Needed: the output piece of a robot's largest joint, which passes the gear's torque to the next link. Peak torque is 841 N m. Two per robot, 300 a year.

Datum: the output bearing's face, z positive toward the next link.
- Bearing: 126 mm face with a 70 mm recess, 3.5 mm deep; eight M8 threads on a 100 mm circle; two 8 mm dowels on the same circle, 22.5° and 157.5° clockwise from one thread, seen from the next link, standing out 10 mm. They only clock the part.
- The fixed housing, 180 mm across, lies 1 mm behind that face.
- Next link: its end face at z = 4, with a 164 mm bore to 20 mm depth, narrowing by a ramp to 162.2 mm and ending 28 mm deep. Twelve M6 countersunk screws and one 5 mm dowel come in radially, 12 mm from the end face. This dowel is in line with the M8 thread from which the bearing's dowels are measured; the screws start 15° to either side of it and are 30° apart.
- A 2 mm O-ring must seal there, undamaged by the cross holes.
- Cables pass the centre in a bush for a 26 mm hole.

Torque enters by friction under eight screws. At 18 kN each and a friction of 0.15, they hold 8 × 18,000 × 0.15 × 0.05 = 1,080 N m, above the 841 N m peak. The web they clamp is 12 mm thick.

The hub is turned from 6061-T6, so pilot and spigot run true to each other. A 70 mm pilot alone centres it in the bearing. The dowels therefore stand in radial slots, 2 mm longer than the pins, and cannot fight the pilot. Their uneven spacing allows one position only.

Toward the next link, a 4 mm rim sets the distance and a 27 mm spigot enters the bore. Its 8 mm wall holds the twelve M6 threads, each taking 841/(12 × 0.082) = 855 N at peak. The O-ring sits on a nose 1.8 mm smaller in diameter. It passes the cross holes untouched and is squeezed only behind the ramp. The hub's own twelve threads and dowel hole run right through its wall between rim and O-ring, and would let water past it. The screws therefore go in with thread locker and the dowel with retaining compound, which seal these holes.

The part in CadQuery (millimetres):

```python
"""Large hub. Here z = 0 is the fixed housing's face, 1 mm behind the bearing's face, and z points away from the next link."""

import cadquery as cq

CLEAR = {3: 3.4, 4: 4.5, 5: 5.5, 6: 6.6, 8: 9, 10: 11, 12: 13.5}
LEAD = 0.5  # lead-in chamfer of seats and spigots
SLIP = 0.04
EASY = 0.1
SLOT_TRAVEL = 2  # a dowel's slot is so much longer than the dowel, and has a pilot's play across
JOINT_GAP = 1  # between a housing and the hub that turns on it
SPIGOT = 2
GROOVE_W = 2.8
GROOVE_DEPTH = 1.6
SEAL_LAND = 1.7
NOSE_STEP = 1.8
NOSE_L = 7

port, rim, rim_d, spigot = 164, 4, 175, 27
radial, radial_at = (6, 12, 12), 12
hub_t, hub_wall, hub_screw, hub_pcd, pilot = 12, 8, (8, 8, 25), 100, 70
tube_d = 22
hub_pin, port_pin = (8, 20), (5, 10)
nose = port - NOSE_STEP
hub_bore = tube_d + 4


def lathe_section(*corners):
    """Half section about Z through (diameter, z) corners. A third number chamfers that corner."""
    spots = [cq.Vector(c[0] / 2, c[1]) for c in corners]
    points = []
    for k, (c, p) in enumerate(zip(corners, spots)):
        if len(c) > 2:
            points += [p + (q - p).normalized() * c[2] for q in (spots[k - 1], spots[(k + 1) % len(spots)])]
        else:
            points.append(p)
    return cq.Workplane("XZ").polyline([(p.x, p.y) for p in points]).close()


def spigot_nose(end, way):
    """Corners of a spigot's nose with its O-ring groove; its end lies at z = end, and way points back along the spigot."""
    d, root, z, shoulder = nose - EASY, nose - 2 * GROOVE_DEPTH, end + SEAL_LAND * way, end + (NOSE_L + LEAD) * way
    return [(d, end, 0.8), (d, z), (root, z), (root, z + GROOVE_W * way), (d, z + GROOVE_W * way), (d, shoulder), (port - EASY, shoulder, 0.3)]


back, stop = -JOINT_GAP, -JOINT_GAP - rim
end, room, floor = stop - spigot, port - 2 * hub_wall, back - hub_t

hub = lathe_section(
    (hub_bore, floor, LEAD), (room, floor), (room, end, LEAD), *spigot_nose(end, 1), (port - EASY, stop), (rim_d, stop), (rim_d, back, LEAD),
    (pilot - SLIP, back), (pilot - SLIP, SPIGOT, LEAD), (hub_bore, SPIGOT, LEAD),
).revolve(360, (0, 0, 0), (0, 1, 0))

# Screw holes on a circle
hub = hub.cut(
    cq.Workplane("XY", origin=(0, 0, floor))
    .polarArray(hub_pcd / 2, 0, 360, hub_screw[1])
    .circle(CLEAR[hub_screw[0]] / 2)
    .extrude(hub_t)
)

# Two dowels between the hub's screws, not opposite each other, so that it fits one way only
dowel_slot = (
    cq.Workplane("XY", origin=(hub_pcd / 2, 0, floor))
    .slot2D(hub_pin[0] + SLOT_TRAVEL, hub_pin[0] + SLIP)
    .extrude(hub_t)
)
for angle in (180 / hub_screw[1], 180 - 180 / hub_screw[1]):
    hub = hub.cut(dowel_slot.rotate((0, 0, 0), (0, 0, 1), angle))

# Radial screws round the spigot, and the one dowel in their row
spigot_side = cq.Workplane("YZ", origin=(port / 2, 0, stop - radial_at))
screw_hole = spigot_side.circle(radial[0] / 2).extrude(-(hub_wall + 1))
for k in range(radial[1]):
    hub = hub.cut(screw_hole.rotate((0, 0, 0), (0, 0, 1), (180 + 360 * k) / radial[1]))
hub = hub.cut(spigot_side.circle(port_pin[0] / 2).extrude(-(hub_wall + 1)))

result = hub
```
